Three of these spacers join a 2 mm top sheet to a 3 mm plate in a switch mechanism and hold them 21 mm apart, face to face. The top sheet has a 6.1 mm hole for each; on top of it, a bracket's edge comes within 6 mm of one hole's centre. The plate comes off for service: an M5 countersunk screw passes through it and reaches 6.8 mm into the spacer. Two of the spacers also carry a rubber stop sleeve with a 10.5 mm bore over their full length. A crank strikes the sleeve 6.5 mm from the plate, with an estimated peak of 3 kN sideways. Indoors and dry. The yearly need is 6,000.

One end is permanent and the other must unscrew, so the pillar is riveted into the top sheet and tapped M5 at the plate. I turn it from S235, which is soft enough to rivet over cold.

The body is 10 mm across, which slips into the sleeve's 10.5 mm bore, and 21 mm long between its shoulder and end face, which sets the spacing. A 6 mm shank passes through the sheet and is set to a head 1.2 mm high and 9 mm across, which clears the bracket's edge by 1.5 mm. The thread is 9 mm deep for 6.8 mm of screw, and its tapping hole runs 3 mm further.

Taken as simply supported, the blow bends the pillar with 3,000 × 6.5 × 14.5/21 = 13,500 N mm. The threaded section there has a modulus of 92 mm³, so the stress is 146 MPa, below the 235 MPa yield.

The model, in CadQuery:

```python
"""Pillar, drawn upside down: z = 0 is the top sheet's underside, and the plate lies against the end at z = 21."""

import cadquery as cq

END_T = 2
SHANK_D = 6
SET_T = 1.2
DOOR_Z = 20
BOX_H = 432.5
BOX_Z = DOOR_Z + 2.5
LID = BOX_Z + BOX_H
CEIL = LID - END_T
FRAME_Z = CEIL - 21
PILLAR_D = 10
PILLAR_TAP = 9


def turned(steps, start=0):
    """A stepped round along z from (diameter, end) pairs."""
    points = [(0, start)]
    for d, end in steps:
        points += [(d / 2, points[-1][1]), (d / 2, end)]
    points.append((0, points[-1][1]))
    return cq.Workplane("XZ").polyline(points).close().revolve(360, (0, 0, 0), (0, 1, 0))


def stud(grip, steps):
    """A shouldered pin above z = 0 whose shank is riveted over below a sheet."""
    return turned([(1.5 * SHANK_D, -grip), (SHANK_D, 0)] + steps, -grip - SET_T)


result = (
    stud(END_T, [(PILLAR_D, CEIL - FRAME_Z)])
    .faces(">Z")
    .workplane(origin=(0, 0, 0))
    .cboreHole(2 * 2.1, 2 * 2.5, PILLAR_TAP, PILLAR_TAP + 3)
)
```
